A thumb lever carries the idler wheel and inlet of a filament feeder. Origin: pivot axis, on the floor below; z up.

- Pivot: 4.95 mm sleeve, 15 mm high, foot 8 × 1.5 mm, under a 5.5 mm screw head.
- Idler at (-15, -7): 9.5 mm across, z = 3 to 17, plus a 0.2 mm washer at each end. Its axle has a 3 mm shank, a 4.8 mm head and M3 on its last 2.5 mm; 19.7 mm under the head.
- Drive wheel at (-15.5, -15.5), 9.5 mm across: keep clear.
- Inlet: M6 fitting, 7 mm stud, entering from +x at y = -11.5, z = 13. Filament 1.75 mm.
- Spring: 9.7 mm across, pushes +x on a face at x = -3, y = -31, z = 5.5, up to 92 N. An M2.5 × 4 screw locates it.

The idler is loaded with 120 N. A thumb presses 50 N towards -x, 50 mm out, at worst 150 N; swing 11°. Red that survives handling. 30,000 a year.

The lever needs accurate holes, stiffness and a lasting red surface, so it is milled from 6061-T6 and anodised. One box jig places the pivot, axle and cross holes.

The head is 19.8 mm high and rides 0.3 mm above the floor on the sleeve's foot. A 25 mm round slot, open at the side, takes the idler. It is 14.5 mm high, which leaves 0.1 mm of end play with the washers. The cheeks are 2.85 mm above, with a 3.05 mm hole, and 2.45 mm below, tapped M3.

The pivot bore is 5 mm. A counterbore lets the screw head sink in, with 0.15 mm of play beneath it.

The inlet thread funnels into a 2.2 mm bore towards the nip. The head's slanted edge stays clear of the drive wheel.

The handle drops to 10.3 mm high and about 8 mm wide. At the spring's screw hole, 150 N × 19 mm over about 108 mm³ gives 26 MPa. The spring's face is square to its axis.

CAD program (FreeCAD, mm):

```python
"""Lever. Origin: pivot axis, at the lever's underside, 0.3 mm above the floor; z up."""

import math

import FreeCAD as App
import Part
from FreeCAD import Vector

M3 = 3
M6 = 6
M6_PITCH = 1
PLAY, EDGE, BREAK = 0.05, 0.3, 0.2
BOLT_SQUARE = 31
BOLT = BOLT_SQUARE / 2
MODULE = 0.5
TEETH = 17
CENTRES = MODULE * TEETH
TIP_D = MODULE * (TEETH + 2)
GEAR_L = 14
IDLER_TOP = 4
IDLER_ANGLE = 86.5


def turned(x, y, angle):
    """The point (x, y), turned about the origin by an angle in degrees."""
    a = math.radians(angle)
    return Vector(x * math.cos(a) - y * math.sin(a), x * math.sin(a) + y * math.cos(a), 0)


IDLER = turned(CENTRES, 0, IDLER_ANGLE)
BASE_W = 42
FLOOR_T = 4
FEED_Z = 17
SPRING_Y = -BOLT
SPRING_Z = 9.5
FEED_D, PORT_DEPTH, PORT_CORE, FUNNEL_L = 2.2, 10, M6 - M6_PITCH, 1.5  # M6 port for a PC4-M6 fitting
PIVOT_D = 5
SLEEVE_L = 15
FOOT_D, FOOT_H, LIFT, END_PLAY = 8, 1.5, 0.3, 0.15  # the foot carries the lever LIFT above the floor
LEAN = 3.5
LEVER_Z = FLOOR_T + LIFT
HEAD_H, HANDLE_H, LEVER_L, LEVER_BACK = 19.8, 10.3, 50, 5.3
BROW_X, TIP_X, TIP_Y, HEEL_Y, WAIST_X, WAIST_Y = -3.4, -20.1, -6.2, -22.2, -4, -25.5
HANDLE_IN, HANDLE_OUT, TAPER_FROM, TAPER_TO = -5, 3, -28, -35
BROW_R, TIP_R, HEEL_R, WAIST_R, HANDLE_R, BLEND_R = 5, 2.6, 4.3, 4.5, 3.5, 10
PAD_X, PAD_FROM, INLET_X, INLET_Y = -3, -27.7, 5.7, -11.5
RECESS_D, RECESS_DEPTH, HEAD_BORE = 8, 2.3, 6
SHIM_T = 0.2
SLOT_D, SLOT_ANGLE, SLOT_CLEAR = 25, 168, 0.4
INLET_FACE_D, PAD_HOLE_DEPTH = 8, 5.6
SLOT_H = GEAR_L + 2 * (SHIM_T + PLAY)
SLOT_Z = FEED_Z + IDLER_TOP - GEAR_L - SHIM_T - PLAY - LEVER_Z
PIVOT = Vector(BOLT, BOLT, 0)
AXLE = IDLER - PIVOT
SLOT_CENTRE = AXLE + turned((SLOT_D - TIP_D) / 2 - SLOT_CLEAR, 0, SLOT_ANGLE)
INLET = Vector(INLET_X, INLET_Y, FEED_Z - LEVER_Z)
PAD = Vector(PAD_X, SPRING_Y - BOLT, SPRING_Z - LEVER_Z)
AXLE_D = 3
AXLE_BORE = AXLE_D + PLAY  # the axle's shank stays 3 mm, so the upper cheek's hole gives the play
LOCATOR_D = 2.5
NECK_L = 2.4
X = Vector(1, 0, 0)


def leaning(corners):
    """Corners (x, y, radius), turned about the pivot as the lever leans."""
    points = [(turned(x, y, LEAN), r) for x, y, r in corners]
    return [(p.x, p.y, r) for p, r in points]


def rounded(corners):
    """The face within the corners (x, y, radius)."""
    points = [Vector(x, y, 0) for x, y, _ in corners]
    arcs = []
    for i, (_, _, r) in enumerate(corners):
        corner = points[i]
        back = (points[i - 1] - corner).normalize()
        ahead = (points[(i + 1) % len(points)] - corner).normalize()
        half = back.getAngle(ahead) / 2
        reach = r / math.tan(half)
        middle = corner + (back + ahead).normalize() * (r / math.sin(half) - r)
        arcs.append((corner + back * reach, middle, corner + ahead * reach))
    edges = []
    for i, arc in enumerate(arcs):
        edges.append(Part.LineSegment(arcs[i - 1][2], arc[0]).toShape())
        edges.append(Part.Arc(*arc).toShape())
    return Part.Face(Part.Wire(edges))


def top_edges(shape):
    """The edges of the highest face."""
    return max(shape.Faces, key=lambda face: face.CenterOfMass.z).Edges


SIDE = BASE_W / 2
BROW = [(LEVER_BACK, LEVER_BACK, BROW_R), (BROW_X, LEVER_BACK, BROW_R), (TIP_X, TIP_Y, TIP_R)]
CROOK_Y = TIP_Y + (HEEL_Y - TIP_Y) * (WAIST_X - TIP_X) / (LEVER_BACK - TIP_X)
THUMB_SIDE = [(HANDLE_OUT, -LEVER_L, HANDLE_R), (HANDLE_OUT, TAPER_TO, BLEND_R), (LEVER_BACK, TAPER_FROM, BLEND_R)]
HEAD_PLAN = rounded(leaning([*BROW, (LEVER_BACK, HEEL_Y, HEEL_R)]))
LEVER_PLAN = rounded([
    *leaning([*BROW, (WAIST_X, CROOK_Y, WAIST_R), (WAIST_X, WAIST_Y, WAIST_R)]),
    (PAD_X, PAD_FROM, WAIST_R), (PAD_X, TAPER_TO, BLEND_R),  # the pad stands square to the spring
    *leaning([(HANDLE_IN, -LEVER_L, HANDLE_R), *THUMB_SIDE])])


def port():
    """A fitting's thread, which funnels into the filament bore."""
    funnel_end = PORT_DEPTH + FUNNEL_L * (1 - FEED_D / PORT_CORE)
    thread = Part.makeCylinder(M6 / 2, PORT_DEPTH, INLET, -X)
    funnel = Part.makeCone(PORT_CORE / 2, FEED_D / 2, funnel_end - PORT_DEPTH, INLET - X * PORT_DEPTH, -X)
    bore = Part.makeCylinder(FEED_D / 2, SIDE - funnel_end, INLET - X * funnel_end, -X)
    return thread.multiFuse([funnel, bore])


handle = LEVER_PLAN.extrude(Vector(0, 0, HANDLE_H))
handle = handle.makeChamfer(BREAK, top_edges(handle))
head = HEAD_PLAN.extrude(Vector(0, 0, HEAD_H))
slot = Part.makeCylinder(SLOT_D / 2, SLOT_H, Vector(SLOT_CENTRE.x, SLOT_CENTRE.y, SLOT_Z))
inlet_face = Part.makeCylinder(INLET_FACE_D / 2, NECK_L, INLET, X)
locator = Part.makeCylinder(LOCATOR_D / 2, PAD_HOLE_DEPTH, PAD, X)

lever = handle.fuse(head).removeSplitter()

bore_depth = LIFT + HEAD_H - SLEEVE_L + END_PLAY
lever = lever.cut(Part.makeCylinder(PIVOT_D / 2, HEAD_H))
lever = lever.cut(Part.makeCylinder(HEAD_BORE / 2, bore_depth, Vector(0, 0, HEAD_H - bore_depth)))
lever = lever.cut(Part.makeCylinder(RECESS_D / 2, RECESS_DEPTH, Vector(0, 0, HEAD_H - RECESS_DEPTH)))
lever = lever.makeChamfer(BREAK, top_edges(lever))
lever = lever.cut(Part.makeCylinder(FOOT_D / 2 + EDGE, FOOT_H - LIFT))
lever = lever.cut(slot)

# reamed in the upper cheek, tapped in the lower
lever = lever.cut(Part.makeCylinder(M3 / 2, HEAD_H, AXLE))
lever = lever.cut(Part.makeCylinder(AXLE_BORE / 2, SLOT_H, AXLE + Vector(0, 0, HEAD_H - SLOT_H)))

# leads the filament square through the nip to the outlet
lever = lever.cut(inlet_face)
lever = lever.cut(port())
lever = lever.cut(locator)

result = lever.removeSplitter()
Part.show(result)
```
